- The hinge of a sprung jaw on a bicycle pedal.
- Datum: mid-width of the jaw, with positions along the pin, outward from the crank positive.
- Two aluminium arms carry it, with inner faces at ±17.9 mm and outer faces at about ±23.5 mm. The outer arm has a plain 4.2 mm hole. The crank-side arm is tapped M5 x 0.8 right through, from -22 to -17.9 mm, with a 7 mm spot face at -22 mm and a 60 degree countersink in it, 5.5 mm across.
- The jaw's two steel ears, 2 mm thick with 4.3 mm holes, swing 10 degrees on it next to the arms.
- Two spring coils, 5.4 mm inside, sit around it. Each pushes sideways on the pin with up to 270 N, about 8.4 mm from the middle.
- It is fitted and removed from the crank side with a 3 mm hexagon key, and may stand 1 mm proud there.
- Mud and water. 80,000 a year.

The springs set the strength: 270 N x 9.5 mm from the arm gives 2,570 N mm, or about 380 MPa in a 4.1 mm pin. Hardened 23MnB4 carries that and resists wear from the ears. Cold heading in two blows and a rolled thread suit 80,000 a year.

The plain shank is 4.1 mm, with 0.1 mm of play in the outer arm and 0.2 mm in the ears. The M5 thread sits directly under the head and is only 3.6 mm long; the arm's countersink takes the short plain neck that rolling leaves there. It is thicker than the shank, so the shank slides through everything first. It also ends inside the arm, so no ear swings on a thread. With threadlocker, so that the rocking ears don't work it loose, it keeps the pin in and carries the load at the crank-side arm.

The 6.6 mm head is 1.9 mm high and stands about 0.4 mm proud. Its socket is 3.05 mm across flats and 1.6 mm deep. The shank reaches 22.5 mm, inside the far arm, and has a 0.4 mm chamfer to find the holes.

The part in CadQuery (millimetres):

```python
"""Pivot pin.

Drawn along z, which points outward from the crank; z = 0 is under the head, at -22 mm from the jaw's middle.
"""

import math

import cadquery as cq

ARM_IN = 17.9
CHAMFER = 0.4
PIN_D = 4.1
PIN_THREAD = 5
PIN_THREAD_L = 3.6
PIN_SEAT = -22
PIN_L = 44.5
PIN_RUN_OUT = -ARM_IN - PIN_SEAT
PIN_HEAD = [(4.4, -1.9), (6.6, -1.2), (6.6, 0)]
PIN_SHANK = [(PIN_D, PIN_RUN_OUT), (PIN_D, PIN_L - CHAMFER), (PIN_D - 2 * CHAMFER, PIN_L)]
KEY_AF, KEY_DEPTH = 3.05, 1.6  # takes a 3 mm hexagon key


def half_section(*corners):
    """Of a solid round piece, from its corners as (diameter, z)."""
    points = [(0, corners[0][1]), *[(d / 2, z) for d, z in corners], (0, corners[-1][1])]
    return cq.Workplane("XZ").polyline(points).close()


pin = half_section(
    *PIN_HEAD, (PIN_THREAD, 0), (PIN_THREAD, PIN_THREAD_L), *PIN_SHANK
).revolve(360, (0, 0, 0), (0, 1, 0))

key = (
    cq.Workplane("XY", origin=(0, 0, PIN_HEAD[0][1]))
    .polygon(6, KEY_AF / math.cos(math.pi / 6))
    .extrude(KEY_DEPTH)
)

result = pin.cut(key)
```
